At the end of a teaching robot's arm sits a simple hand that pupils can tie things to or screw their own attachments on. It bolts to a flat face with four M3 screws on a 14 mm circle around an 8 mm hole; that centre is the datum. The tip should be about 50 mm beyond it, with the same hole pattern near the tip. A load of 0.2 kg may hang from the tip while the arm is level and the hand lies flat. Hands will brush against pupils and strike the floor in falls. The year's need is 4,000.

The hand only has to extend a flat face, so it is a flat plate. Laser cutting gives its outline and all holes in one step, with no tool to pay for.

The plate is 25 mm wide, which leaves 3.9 mm of metal outside the M3 holes. Its ends are full 12.5 mm radii, so no corner can catch a pupil. Its edges still could, for the laser leaves them sharp and burred. So all edges, those of the holes too, are deburred and rounded by 0.3 mm in a second step. The drawing must ask for it before the hand is made, as the flat outline that the laser follows can't show it. The second pattern is 37 mm from the first, and the tip is at 37 + 12.5 = 49.5 mm.

In 2 mm aluminium 5052-H32 the load hardly matters. From the outer fixing screw to the tip is 42.5 mm, so the stress there is 0.2 × 9.81 × 42.5 / (21.8 × 2² / 6) = 6 N/mm². The thickness is there for falls, and a bent hand can be straightened or, once the elbow servo is out, replaced by undoing four screws.

The model, in CadQuery:

```python
"""Paddle."""

import cadquery as cq

T = 2
STRIP = 25
CENTRE_HOLE = 8
BOLT_HOLE = 3.2
BOLT_R = 7
PADDLE_PITCH = 37
EDGE_R = 0.3  # the laser leaves sharp edges, and pupils touch them


horn_pattern = (
    cq.Workplane("XY")
    .circle(CENTRE_HOLE / 2)
    .extrude(T)
    .union(
        cq.Workplane("XY")
        .polarArray(BOLT_R, 0, 360, 4)
        .circle(BOLT_HOLE / 2)
        .extrude(T)
    )
)

paddle = (
    cq.Workplane("XY")
    .center(0, PADDLE_PITCH / 2)
    .slot2D(PADDLE_PITCH + STRIP, STRIP, 90)
    .extrude(T)
    .cut(horn_pattern)
    .cut(horn_pattern.translate((0, PADDLE_PITCH, 0)))
    .faces("<Z or >Z")
    .edges()
    .fillet(EDGE_R)
)

result = paddle
```
